This shaft turns the PTFE rotor of a reagent valve and also presses it against its seat. Heights run down from the rotor's underside. The rotor has a slot 3.1 mm wide and 3 mm deep, 0.8 mm off centre. The shaft's upper end works in a 13 mm bore, and a thrust bearing of 6 x 12 x 4.5 mm pushes it up from 6 mm below with 276 N. Acid may seep past the rotor, and must not reach bearing or spring. A bronze bush of 6.02 mm bore guides the shaft from 49.8 to 55.8 mm. From 58.8 to 65.8 mm lies a brass block with a slot of 3.1 x 10 mm, which turns the shaft, and whose slot is off centre like the rotor's. Turning takes 0.4 N m; the motor stalls at 2 N m. The shaft is lowered in blind. Quantity: 1,500 yearly.

Seeping acid decides the material: 316 stainless, turned from bar on a centre.

The head is 12.8 mm across and 6 mm high. It bears flat on the rotor, and a groove of 10.5 mm holds an O-ring of 1.5 mm section, squeezed 17% in the bore, to keep bearing and spring dry. Below it the shaft is 5.97 mm for the bush, and 5.8 mm at the tip, which passes the bush freely.

A 3 mm blade is milled on each end, both 0.8 mm to the same side, so rotor and drive fit one way only. The upper one spans the whole head because PTFE is soft. It is 2.7 mm high, so it never bottoms in the slot and takes the load off the rotor's face. The lower one is chamfered by 0.8 mm to find its slot.

The lower blade is the weakest section: about 35 MPa in shear at 0.4 N m, but 180 MPa at stall. That calls for cold-drawn bar.

CAD program (CadQuery, mm):

```python
"""Valve shaft, built upward from its lower end at z = 0; the rotor's underside is at z = 64.3. Heights such as RECESS and ROTOR_Z count from the bench."""

import cadquery as cq

WALL = 2.8
RECESS = 165
FRAME_TOP = RECESS - WALL
TOP_SHELF = (FRAME_TOP - 8, FRAME_TOP)
VALVE_SKIRT = 6
VALVE_HEAD_Z = (217, 234)
VALVE_FACE = VALVE_HEAD_Z[0] + VALVE_SKIRT
STATOR_T = 5
ROTOR_T = 6
SHAFT_HEAD = (12.8, 6)
SHAFT_GROOVE = (10.5, 2, 4)  # O-ring 10 x 1.5 in the shaft's head, squeezed 17%, keeps bearing, spring and drive dry
ROTOR_Z = VALVE_FACE - STATOR_T - ROTOR_T
SHAFT_HEAD_Z = ROTOR_Z - SHAFT_HEAD[1]
CAM_TOP = TOP_SHELF[0] - 1
BLADE, BLADE_OFF, BLADE_IN, BLADE_LEAD = 3, 0.8, 3, 0.8  # the shaft's blades: thickness, offset that lets them in one way only, depth of the rotor's slot, and the lower one's chamfer
SLIDER = (16, 14, 7)
END_PLAY = 1.5
SLIDER_Z = CAM_TOP - SLIDER[2]
VALVE_SHAFT_Z = (SLIDER_Z + END_PLAY, ROTOR_Z + BLADE_IN - 0.3)

VALVE_SHAFT_L = VALVE_SHAFT_Z[1] - VALVE_SHAFT_Z[0]
SHAFT_R, SHAFT_TIP, SHAFT_NECK = 5.97 / 2, (2.9, 7.5), SHAFT_HEAD_Z - VALVE_SHAFT_Z[0]
SHAFT_RING = [SHAFT_NECK + z for z in SHAFT_GROOVE[1:]]
VALVE_SHAFT_PROFILE = [(0, 0), (SHAFT_TIP[0] - 0.3, 0), (SHAFT_TIP[0], 0.3), SHAFT_TIP, (SHAFT_R, SHAFT_TIP[1] + 0.4), (SHAFT_R, SHAFT_NECK),
                       (SHAFT_HEAD[0] / 2, SHAFT_NECK), (SHAFT_HEAD[0] / 2, SHAFT_RING[0]), *[(SHAFT_GROOVE[0] / 2, z) for z in SHAFT_RING], (SHAFT_HEAD[0] / 2, SHAFT_RING[1]),
                       (SHAFT_HEAD[0] / 2, VALVE_SHAFT_L - 0.3), (SHAFT_HEAD[0] / 2 - 0.3, VALVE_SHAFT_L), (0, VALVE_SHAFT_L)]
SHAFT_BLADES = (0, SLIDER[2]), (SHAFT_NECK + SHAFT_HEAD[1], VALVE_SHAFT_L)

shaft = cq.Workplane("XZ").polyline(VALVE_SHAFT_PROFILE).close().revolve(360, (0, 0, 0), (0, 1, 0))

for side in (-1, 1):
    flank = BLADE_OFF + side * BLADE / 2
    for z0, z1 in SHAFT_BLADES:
        shaft = shaft.cut(
            cq.Workplane("XY", origin=(0, 0, z0))
            .center((flank + side * 7) / 2, 0)
            .rect(abs(side * 7 - flank), 14)
            .extrude(z1 - z0)
        )
    shaft = shaft.cut(
        cq.Workplane("XZ")
        .polyline([(flank - side * BLADE_LEAD, 0), (flank, 0), (flank, BLADE_LEAD)])
        .close()
        .extrude(7, both=True)
    )

result = shaft
```
